- Sprung cover of a bottle's mouthpiece; the user checks through it that the mouthpiece is clean. 200,000 a year.
- Datum: deck top on the bottle's axis; front is −y; mm.
- Hinge: 2.5 pin at y 35.5, z 3.3, between lugs 17.5 apart; coil spring on it, 4 across, 10.6 long.
- Collar: radius 33.5 at z 0, 35.25 at −29.5. The cover opens 110° or more and stops on it.
- Spout: 25 across, 22 high. Rubber cup above it: rim 29.8 outside, 17.4 inside, top at 25.8.
- Air grommet: top at z 3, y 21.5; press it 0.55.
- Button: 22 across, axis z −3. Its 65° nose, 3.6 wide, has its tip at y −30.6, underside z 3, in an opening 9.2 wide, y −35 to −28.9.
- Lid's half ring round the button's lower part: 27.2 outside, 22.6 bore, front at y −40.5, top at z 0; the hood continues it.
- Latch: arch of inner radius 14 about y −37.5, z −3, 3.6 deep, from y −38.3 to −34.7 when up.
- Loads: 50 N upward; 25 N at the open tip.

Seeing through it means a clear, polished moulding, so I use copolyester, with an even 1.7 mm wall round the bell, except at the rubber cup's seat, where it is up to 2.6 mm; lumps would show as sinks.

The bell flares to 62 mm at the rim. A hood covers the button's upper third. On it, a saddle meets the arch at its 14 mm radius, a 0.35 mm bead in front makes the latch snap, and a stop stands behind.

The catch tab is 8.6 by 2.6 mm, with a 5 mm window for the nose. The sill lies 0.6 mm below the nose while the latch is up, so a pressed button can return. The tab's 65° ramp pushes the nose back on closing.

Behind, two 2.9 mm cheeks carry the pin, and a round heel beds on the collar at 130°. A fork holds the spring's coil until the pin is in.

Inside, the rubber cup is squeezed between a seat and a barbed ring post, whose four notches let air out. A 3 mm peg presses the grommet.

CAD program (CadQuery, mm):

```python
"""Cover."""

from math import asin, cos, degrees, radians, sin, tan
import cadquery as cq

PLAY = 0.25  # between moulded faces that move
BARB = 0.2
BARB_L = 1
DRAFT = 0.6
COLLAR_H = 29.5
COLLAR_R = 35.25
COLLAR_TOP_R = 33.5
SPOUT_R = 12.5
BOSS_R = 13.6
BOSS_BORE_R = 11.3
BOSS_Y = -40.5
BUTTON_R = 11
BUTTON_Z = -3
PIVOT_Y = -37.5
TAB_Y, TAB_W, TAB_T, WINDOW_W, WINDOW_H, WINDOW_ROUND = -32, 8.6, 2.6, 5, 4, 0.7
SILL_Z = 2.4
RAMP = 65
LAND = 0.3
COVER_GAP, COVER_H, COVER_WALL, COVER_ROUND = 0.6, 28, 1.7, 4
COVER_R, COVER_RIM_Z, COVER_TOP_R = 31, 2.4, 17
FLARE = [(COVER_R, COVER_RIM_Z), (23.3, 6.4), (19, 13.5)]
HOOD_L, NIB_W, NIB_H = 25, 1.2, 0.2
SADDLE_R, BEAD_R, BEAD_AHEAD, BEAD_H = 11, 0.7, 1.4, 0.35  # the latch snaps over a broad bead on the hood, and bears on the saddle behind it
STOP_W, STOP_T, STOP_H = 7, 1.6, 3.2
SEAT_R, POST_R, POST_WALL, POST_H = 14.6, 9, 1, 2.7  # the seal's rim is squeezed between seat and post
HINGE_Y = 35.5
HINGE_Z = 3.3
HINGE_PIN_D = 2.5
ARM_W, CHEEK_T, ROOF_T, KNUCKLE_R, ARM_FOOT = 17, 2.9, 2.1, 4.1, -2
HEEL_DROP, HEEL_ROUND, FORK_T = 2.2, 1.5, 1.2
COVER_OPEN = 130
WIRE_D = 0.6
WIND_R = 1.7
LATCH_IN_R = 14
LATCH_EYE_R = 2.8
AIRWAYS = 4
AIRWAY_W = 1.6
VENT_Y = 21.5
VENT_PEG_D = 3
VENT_SQUEEZE = 0.55
GROMMET_T = 3
ROOF_Z = 2 * HINGE_Z + ROOF_T
CEILING_Z = COVER_H - COVER_WALL


def across(y, z=0):
    """A workplane square to the button's axis, facing the front."""
    return cq.Workplane("XZ", origin=(0, y, z))


def near(shapes, *points):
    """The vertex or edge nearest to each point."""
    return [min(shapes, key=lambda s: s.distance(cq.Vertex.makeVertex(*p))) for p in points]


def barb(r, z):
    """The outline of a barb round a tube of radius r, down to the tube's end at z."""
    return [(r, z + BARB_L), (r + BARB, z + BARB_L - BARB), (r - BARB, z)]


def bell(wall=0):
    """The cover's bell as a solid, less a wall."""
    outline = (
        cq.Workplane("XZ")
        .moveTo(-wall, COVER_H)  # the wall's offset brings this side back to the axis
        .lineTo(-wall, -10)
        .lineTo(COVER_R + 0.6, -10)
        .lineTo(*FLARE[0])
        .threePointArc(FLARE[1], FLARE[2])
        .tangentArcPoint((COVER_TOP_R, COVER_H), relative=False)
        .close()
        .val()
    )
    outline = outline.fillet2D(COVER_ROUND, near(outline.Vertices(), (COVER_TOP_R, 0, COVER_H)))
    if wall:
        outline = outline.offset2D(-wall)[0]
    else:
        outline = outline.fillet2D(1, near(outline.Vertices(), (COVER_R, 0, COVER_RIM_Z)))
    return cq.Workplane("XZ").add(outline).toPending().revolve(360, (0, 0, 0), (0, 1, 0))


def cover_room():
    """The hollow under bell, hood and hinge arm; it narrows to the seal's seat."""
    inside, low = bell(COVER_WALL), CEILING_Z - POST_H - 0.5
    seat = turned((SEAT_R, COVER_H), (SEAT_R + 0.05, low), (COVER_TOP_R, low - 3), (COVER_TOP_R, COVER_H))
    button_room = across(BOSS_Y, BUTTON_Z).circle(BUTTON_R + COVER_GAP).extrude(-HOOD_L)
    length = HINGE_Y + KNUCKLE_R + 0.5 - SPOUT_R
    arm_room = (
        cq.Workplane("XY", origin=(0, SPOUT_R + length / 2, ARM_FOOT))
        .rect(ARM_W - 2 * CHEEK_T, length)
        .extrude(2 * HINGE_Z - ARM_FOOT, taper=DRAFT)
    )
    return inside.cut(seat).union(button_room).union(arm_room)


def arm_prism():
    """The drafted width of the hinge arm."""
    return cq.Workplane("XY", origin=(0, 0, ARM_FOOT)).rect(ARM_W, 3 * HINGE_Y).extrude(COVER_H, taper=DRAFT)


def tab_window(front):
    """The window in the catch tab, from front to the tab's back."""
    return (
        across(TAB_Y + TAB_T + 0.2, SILL_Z + WINDOW_H / 2)
        .rect(WINDOW_W, WINDOW_H)
        .extrude(TAB_Y + TAB_T + 0.2 - front)
        .edges("|Y")
        .fillet(WINDOW_ROUND)
    )


def turned(*outline):
    return cq.Workplane("XZ").polyline(outline).close().revolve(360, (0, 0, 0), (0, 1, 0))


outside, room, prism, window = bell(), cover_room(), arm_prism(), tab_window(TAB_Y - 1)
collar = turned((0, -COLLAR_H), (COLLAR_R, -COLLAR_H), (COLLAR_TOP_R, 0), (0, 0)).rotate(
    (0, HINGE_Y, HINGE_Z), (1, HINGE_Y, HINGE_Z), COVER_OPEN
)
rise = COVER_OPEN - 90

# two cheeks under a roof, closed by a round heel that beds on the collar when the cover is open
turn = 180 + rise - degrees(asin(HEEL_DROP / KNUCKLE_R))
knuckle = [
    (HINGE_Y + KNUCKLE_R * cos(radians(a)), HINGE_Z + KNUCKLE_R * sin(radians(a)))
    for a in (180, 180 + turn / 2, 180 + turn)
]
tip = (knuckle[2][0] + (ROOF_Z - knuckle[2][1]) / tan(radians(rise)), ROOF_Z)
arm = (
    cq.Workplane("YZ", origin=(-ARM_W, 0, 0))
    .moveTo(*knuckle[0])
    .threePointArc(knuckle[1], knuckle[2])
    .lineTo(*tip)
    .lineTo(SPOUT_R, ROOF_Z)
    .lineTo(SPOUT_R, HINGE_Z)
    .close()
    .extrude(2 * ARM_W)
)
arm = arm.newObject(near(arm.edges().vals(), (0, *tip))).fillet(HEEL_ROUND)
cheeks = cq.Workplane("XY", origin=(-ARM_W, SPOUT_R, COVER_GAP)).box(
    2 * ARM_W, HINGE_Y - SPOUT_R, HINGE_Z, centered=False
)
arm = (
    arm.union(cheeks)
    .intersect(prism)
    .edges()
    .filter(lambda e: abs(e.Center().x) > 1 and e.Center().z > ROOF_Z - 0.1 and e.Length() > ARM_W)
    .fillet(0.6)
)
pin_hole = (
    cq.Workplane("YZ", origin=(-ARM_W, HINGE_Y, HINGE_Z)).circle((HINGE_PIN_D + PLAY) / 2).extrude(2 * ARM_W)
)
arm = arm.cut(collar).cut(pin_hole)

# holds the spring's coil on the axis until the pin is in
fork_plane = cq.Plane(origin=(-FORK_T / 2, HINGE_Y, HINGE_Z), xDir=(0, 1, 0), normal=(1, 0, 0))
fork = (
    cq.Workplane(fork_plane)
    .polyline([(-3.2, 0), (3.2, 0), (KNUCKLE_R + 1, 1.8), (KNUCKLE_R + 1, HINGE_Z + 0.5), (-KNUCKLE_R, HINGE_Z + 0.5)])
    .close()
    .extrude(FORK_T)
    .cut(cq.Workplane(fork_plane).circle(WIND_R + WIRE_D / 2 + 0.2).extrude(FORK_T))
)

hood = across(BOSS_Y, BUTTON_Z).circle(BOSS_R).extrude(-HOOD_L).faces("<Y").edges().fillet(0.4)
centre = BUTTON_Z + LATCH_IN_R - SADDLE_R
# saddle and bead: crescents that fade into the hood
saddle = (
    cq.Workplane("YZ")
    .center(PIVOT_Y - BEAD_AHEAD + (BEAD_AHEAD + 0.4) / 2, centre + SADDLE_R - 1)
    .rect(BEAD_AHEAD + 0.4, 2)
    .revolve(360, (0, 1 - SADDLE_R, 0), (1, 1 - SADDLE_R, 0))
)
bead = (
    cq.Workplane("YZ")
    .center(PIVOT_Y - BEAD_AHEAD, centre)
    .moveTo(0, SADDLE_R + BEAD_H - BEAD_R)
    .circle(BEAD_R)
    .revolve(360, (0, 0, 0), (1, 0, 0))
)
# nib on the hood's nose
nib = cq.Workplane("XY", origin=(0, BOSS_Y, BUTTON_Z + BOSS_R - 1.2)).box(NIB_W, 2 * NIB_H, 1.4)
# stop behind the latch
stop = (
    cq.Workplane("XY", origin=(0, PIVOT_Y + LATCH_EYE_R + 0.05 + STOP_T / 2, BUTTON_Z + BOSS_R - 1))
    .placeSketch(cq.Sketch().rect(STOP_W, STOP_T).vertices().fillet(0.4))
    .extrude(STOP_H + 1, taper=DRAFT)
)
hood = hood.union(saddle.union(bead)).union(nib).union(stop)

# the button's nose holds down the sill of its window
tab_h = BUTTON_Z + BOSS_BORE_R + 0.6
spread = 2 * tab_h * tan(radians(DRAFT))
tab = (
    cq.Workplane(cq.Plane(origin=(0, TAB_Y + TAB_T / 2, tab_h), xDir=(1, 0, 0), normal=(0, 0, -1)))
    .rect(TAB_W + spread, TAB_T + spread)
    .extrude(tab_h, taper=DRAFT)
    .faces("<Z")
    .edges("not >Y")
    .chamfer(1)  # lead-in at the front and both sides
)
ramp = (
    cq.Workplane("YZ", origin=(-TAB_W, TAB_Y + TAB_T, SILL_Z - LAND))
    .center(TAB_T / 2, 0)
    .rect(TAB_T, 3 * SILL_Z)
    .extrude(2 * TAB_W)
    .rotate((0, TAB_Y + TAB_T, SILL_Z - LAND), (1, TAB_Y + TAB_T, SILL_Z - LAND), RAMP - 90)
)
tab = tab.cut(ramp).cut(window)

# holds the seal; air passes through its notches
bore, low = POST_R - POST_WALL, CEILING_Z - POST_H
post = turned(
    (POST_R, CEILING_Z - 0.5), (POST_R + 0.3, CEILING_Z), (bore - 0.1, CEILING_Z), (bore, low), *barb(POST_R, low)[::-1]
)
notches = cq.Workplane("XY").polarArray(POST_R, 0, 360, AIRWAYS).rect(4 * POST_WALL, AIRWAY_W).extrude(COVER_H)
post = post.cut(notches)

above = cq.Workplane("XY", origin=(0, 0, COVER_GAP)).rect(4 * COVER_R, 4 * COVER_R).extrude(2 * COVER_H)
cover = outside.union(hood).intersect(above).union(arm)
waist = FLARE[1][0]  # hood and arm blend into the bell
blends = near(cover.edges().vals(), (0, -waist, BUTTON_Z + BOSS_R), (0, waist, ROOF_Z))
cover = cover.newObject(blends).fillet(0.6)
cover = cover.cut(room).union(tab).union(fork).union(post)
vent_peg = (
    cq.Workplane("XY", origin=(0, VENT_Y, GROMMET_T - VENT_SQUEEZE))
    .circle(VENT_PEG_D / 2)
    .extrude(ROOF_Z - 0.3 - GROMMET_T + VENT_SQUEEZE, taper=-DRAFT)
)
cover = cover.union(vent_peg)

result = cover
```
